Inside a robot's forearm, a long drive tube has to hand its torque to a short shaft in the wrist. The coupling between them is yours. The wrist must pull straight off with the coupling staying on its shaft, and slide back on by feel.

Zero is the end of the wrist's shaft, positive toward the drive tube. Both carry external involute splines of module 1, 32 teeth, 20°, tip Ø34. The shaft's teeth lie from -16 to 0 mm, the tube's from 2 to 16; where the two ends face each other, the tips of both taper to Ø31 over the last 2 mm. Behind its teeth the shaft is Ø29 back to -28 mm, then Ø35. From 28 mm on the tube is Ø34, with an O-ring of 2.5 mm cord centred at 33 mm in a groove of Ø30.5 floor. The coupling must shut the splines' grease in there.

A fixed part ends at -32 mm, and the bore around everything is Ø80. Torque peaks at 18.6 N m, reversing, at 1500 rpm. Warming moves the tube up to 0.5 mm lengthwise. 400 a year.

One sleeve does both jobs: internal splines join the two shafts, and a plain cuff beyond them slides over the O-ring. It is 42CrMo4, turned from bar and broached, Ø42 outside and 68 mm long, from -28 to 40 mm.

The splines run from -28 to 14 mm. The sleeve is bonded on the wrist's shaft, so it leaves with the wrist, and the tube's end stays free to slide as it warms. Full-depth contact with the tube is about 7.5 mm long. At 18.6 N m that gives 1160 N / (32 x 7.5 x 1.5 mm²) = 3 MPa on the flanks, low enough for a joint that slides.

The cuff's bore is Ø34.5. That squeezes the 2.5 mm cord to 2 mm, and it is just larger than the splines' Ø34.4, so the broach passes right through. The mouth opens to Ø36.5 to lead the cuff over the O-ring.

CAD program (build123d, mm):

```python
"""J5 spline sleeve. z runs toward the drive tube; the end of the wrist's shaft, the brief's zero, is at z = 206."""

import math
from collections import namedtuple
from build123d import *

def polar(radius, angle):
    return radius * math.cos(math.radians(angle)), radius * math.sin(math.radians(angle))


BACKLASH = 0.1
Spline = namedtuple("Spline", "module teeth sleeve start end stub shaft")  # the sleeve's outside; where its own teeth start and end; where the teeth lie on the stub and on the long shaft
SPLINES = {5: Spline(1, 32, 42, 178, 220, (190, 206), (208, 222)), 6: Spline(0.6, 21, 19, 208, 248, (217, 229), (231, 250))}
CUFF_BORE = 34.5
CUFF_END = 246


def shrunk(corners, by):
    """An anticlockwise outline with each side moved in."""
    points, moved = [Vector(c[0], c[1]) for c in corners], []
    for k, corner in enumerate(corners):
        a, b = (points[k] - points[k - 1]).normalized(), (points[(k + 1) % len(points)] - points[k]).normalized()
        p = points[k] + Vector(-a.Y - b.Y, a.X + b.X) * (by / (1 + a.dot(b)))
        moved.append((p.X, p.Y, max(corner[2] - by * math.copysign(1, a.cross(b).Z), 3) if corner[2] else 0))
    return tuple(moved)


def outline(plane, corners, inset=0):
    """A sketch from corners (u, v) or (u, v, radius)."""
    corners = shrunk(corners, inset) if inset else corners
    points, bends = [Vector(c[0], c[1]) for c in corners], []
    for k, (p, corner) in enumerate(zip(points, corners)):
        radius = corner[2] if len(corner) > 2 else 0
        if not radius:
            bends.append((p,))
            continue
        a, b = (points[k - 1] - p).normalized(), (points[(k + 1) % len(points)] - p).normalized()
        half = math.acos(a.dot(b)) / 2
        bends.append((p + a * (radius / math.tan(half)), p + (a + b).normalized() * (radius / math.sin(half) - radius), p + b * (radius / math.tan(half))))
    edges = []
    for bend, following in zip(bends, bends[1:] + bends[:1]):
        edges += [Edge.make_three_point_arc(*bend)] if len(bend) > 1 else []
        edges.append(Edge.make_line(bend[-1], following[0]))
    return plane.location * Face(Wire(edges))


def revolved(profile, plane=Plane.XY, mode=Mode.ADD):
    """Revolves corners (diameter, height[, radius]) about the plane's normal."""
    through_axis = Plane(plane.origin, x_dir=plane.x_dir, z_dir=-plane.y_dir)
    revolve(outline(through_axis, [(d / 2, *rest) for d, *rest in profile]), Axis(plane.origin, plane.z_dir), mode=mode)


def tooth_half_angle(module, teeth, radius, thinning):
    """Half the angle that an involute tooth of 20 degrees spans at a radius, in degrees."""
    pressure, pitch = math.radians(20), module * teeth / 2
    roll = math.acos(min(pitch * math.cos(pressure) / radius, 1))
    return math.degrees((math.pi / 2 - thinning / module) / teeth + math.tan(pressure) - pressure - math.tan(roll) + roll)


def spur_outline(module, teeth, z, thinning=BACKLASH, addendum=1):
    pitch = module * teeth / 2
    root, tip = pitch - 1.25 * module, pitch + addendum * module
    foot = max(pitch * math.cos(math.radians(20)), root)
    radii = (foot, (foot + tip) / 2, tip)
    edges = []
    for k in range(teeth):
        def at(radius, flank, tooth=k):
            return Vector(*polar(radius, 360 * tooth / teeth + flank * tooth_half_angle(module, teeth, radius, thinning)), z)
        edges += [Edge.make_line(at(root, -1), at(foot, -1))] if foot > root else []
        edges += [Edge.make_three_point_arc(*(at(r, -1) for r in radii)), Edge.make_line(at(tip, -1), at(tip, 1)), Edge.make_three_point_arc(*(at(r, 1) for r in radii[::-1]))]
        edges += [Edge.make_line(at(foot, 1), at(root, 1))] if foot > root else []
        edges.append(Edge.make_line(at(root, 1), at(root, -1, k + 1)))
    return Face(Wire(edges))


def sleeve_profile(axis):
    s = SPLINES[axis]
    bore, lead = s.module * (s.teeth - 1), s.module
    end = CUFF_END if axis == 5 else s.end
    mouth = ((CUFF_BORE + 2, end), (CUFF_BORE, end - 3), (CUFF_BORE, s.end)) if axis == 5 else ((bore + 5 * lead, end),)
    return ((s.sleeve - 1, s.start), (s.sleeve, s.start + 0.5), (s.sleeve, end - 1), (s.sleeve - 2, end), *mouth, (bore, s.end - 2.5 * lead), (bore, s.start + 0.5), (bore + 1, s.start))


def sleeve_teeth(axis):
    s = SPLINES[axis]
    return spur_outline(s.module, s.teeth, s.start, 0, 1.2)


axis = 5

with BuildPart() as part:
    revolved(sleeve_profile(axis))
    extrude(sleeve_teeth(axis), SPLINES[axis].end - SPLINES[axis].start, dir=(0, 0, 1), mode=Mode.SUBTRACT)

result = part.part
```
